Turned by a handwheel at up to 100 N m, this nut moves a stainless valve stem, Tr24 x 5 left-hand, up and down while staying at one height. From the floor it stands on, which has a 27 mm hole, the room is 50.5 mm across. A fixed retaining nut has its thrust face at 10.5 mm, a 42 mm bearing bore, and its top at 32 mm. Above that come the wheel's hub, 38 mm in bore and 22.5 mm thick, driven by a 10 x 6 x 18 mm key, and a wheel nut M36 x 1.5, 11.5 mm thick. Thrust reaches 24 kN upwards and 26 kN downwards. Grease arrives through the side wall at 5 mm height. Outdoor use; 1,500 a year.

Aluminium bronze runs on a stainless stem without galling, and it carries the thrust faces too. All diameters are round one axis, so I turn it from bar, with collar, journal, seat and threads in one chucking.

The collar is 50 mm across and 10 mm high, which leaves 0.5 mm of float. Upward thrust bears on the ring outside the 42 mm bore: 24 kN there is under 50 MPa. A groove round the collar, 4 mm wide, meets the grease, and a notch 3.5 mm deep across it leads grease to both faces.

The journal is 41.9 mm and ends in a shoulder at 34 mm, which holds the wheel 2 mm above the retaining nut. The seat for the hub stops at 55.5 mm, 1 mm short of the hub's top, so the wheel nut clamps the hub and not the seat.

The keyway is 3.7 mm deep and leaves 3 mm of metal over the stem thread. At 66 mm long the nut holds 13 turns.

CAD program (build123d, mm):

```python
"""Stem nut."""

from math import radians, tan
from build123d import *

FLANGE_D = 175
BREAK = 0.5
NECK_TOP = 126.5
JOINT_GAP = 3
BOSS_FLOOR = 163
LEAD = 5
FLANK = 15
THREAD_MINOR = 19
THREAD_MAJOR = 24.5
GROOVE_TIP = 1.8
THREAD_FOOT = 194
SLOT_FLOOR = 34
UNDERCUT_W = 2.5
UNDERCUT_H = 1.1
COLLAR_D = 50
COLLAR_H = 10
JOURNAL_D = 42
RUN_PLAY = 0.1
SEAT_D, SEAT_FOOT, SEAT_PLAY, STEM_NUT_L = 38, 34, 0.06, 66
GREASE_W, GREASE_RING, GREASE_NOTCH = 4, 1, 3.5  # a groove round the collar and a notch across it lead grease to both thrust faces
KEY_W = 10
KEY_H = 6
KEY_L = 18
KEY_DEPTH = 3.7
KEYWAY_R = 2
LOCK_THREAD = 36
HUB_FOOT = -12
HUB_TOP = 10.5
WHEEL_TURN = 80
AXIS_Z = FLANGE_D / 2
BONNET_Z = AXIS_Z + NECK_TOP + JOINT_GAP
STEM_Z = AXIS_Z + SLOT_FLOOR
STEM_NUT_Z = BONNET_Z + BOSS_FLOOR
SEAT_TOP = SEAT_FOOT + HUB_TOP - HUB_FOOT - 1
KEY_Z = SEAT_FOOT + 1 + KEYWAY_R + KEY_L / 2  # the keyway stops short of journal and thread
THREAD_PHASE = (STEM_Z + THREAD_FOOT - STEM_NUT_Z + LEAD * (180 - WHEEL_TURN) / 360) % LEAD  # the nut's groove faces the stem's ridge
UP = (Align.CENTER, Align.CENTER, Align.MIN)


def turned(outline, plane=Plane.XZ):
    """The solid of an outline of (radius, place along the axis); the axis is the plane's y."""
    with BuildPart(mode=Mode.PRIVATE) as solid:
        with BuildSketch(plane):
            with BuildLine():
                Polyline(*outline, close=True)
            make_face()
        revolve(axis=Axis(plane.origin, plane.y_dir))
    return solid.part


def thread_groove(root_d, mouth_d, foot, top):
    """The turns of a left-hand trapezoidal groove, from its root out to its mouth."""
    tip = GROOVE_TIP / 2
    mouth = tip + abs(mouth_d - root_d) / 2 * tan(radians(FLANK))
    section = Face(Wire.make_polygon([(root_d / 2, 0, -tip), (mouth_d / 2, 0, -mouth), (mouth_d / 2, 0, mouth), (root_d / 2, 0, tip)]))
    turn = Solid.sweep(section, Edge.make_helix(LEAD, LEAD, root_d / 2, lefthand=True), is_frenet=True)
    return [Pos(0, 0, foot + n * LEAD) * turn for n in range(int((top - foot) / LEAD) + 2)]


def threaded_end(diameter, shoulder, tip):
    """Outline of a fine thread from the undercut at its shoulder to its chamfered tip."""
    way, crest = (1 if tip > shoulder else -1), diameter / 2
    root, start = crest - UNDERCUT_H, shoulder + way * UNDERCUT_W
    return [(root, shoulder), (root, start), (crest, start), (crest, tip - way * UNDERCUT_H), (root, tip)]


def stem_nut_outline():
    """Collar, journal, the wheel's seat and the wheel nut's thread, as (radius, z)."""
    collar, journal, seat = COLLAR_D / 2, (JOURNAL_D - RUN_PLAY) / 2, (SEAT_D - SEAT_PLAY) / 2
    return [(collar - BREAK, 0), (collar, BREAK), (collar, COLLAR_H), (journal, COLLAR_H), (journal, SEAT_FOOT), (seat, SEAT_FOOT),
            (seat, SEAT_TOP - BREAK), (seat - BREAK, SEAT_TOP), *threaded_end(LOCK_THREAD, SEAT_TOP, STEM_NUT_L)]


with BuildPart() as nut:
    add(turned([(THREAD_MINOR / 2, 0), *stem_nut_outline(), (THREAD_MINOR / 2, STEM_NUT_L)]))
    with BuildSketch(Plane.YZ.offset(SEAT_D / 2 - KEY_DEPTH)):
        with Locations((0, KEY_Z)):
            RectangleRounded(KEY_W, KEY_L + 2 * KEYWAY_R, KEYWAY_R)
    extrude(amount=KEY_H, mode=Mode.SUBTRACT)
    with BuildSketch(Plane.XZ):
        with Locations((COLLAR_D / 2, COLLAR_H / 2)):
            Rectangle(2 * GREASE_RING, GREASE_W)
    revolve(axis=Axis.Z, mode=Mode.SUBTRACT)
    with Locations((COLLAR_D / 2, 0, 0)):
        Box(2 * GREASE_NOTCH, GREASE_W, COLLAR_H, align=UP, mode=Mode.SUBTRACT)
    for turn in thread_groove(THREAD_MAJOR, THREAD_MINOR - 1, THREAD_PHASE - 2 * LEAD, STEM_NUT_L):
        add(turn, mode=Mode.SUBTRACT)

result = nut.part
```
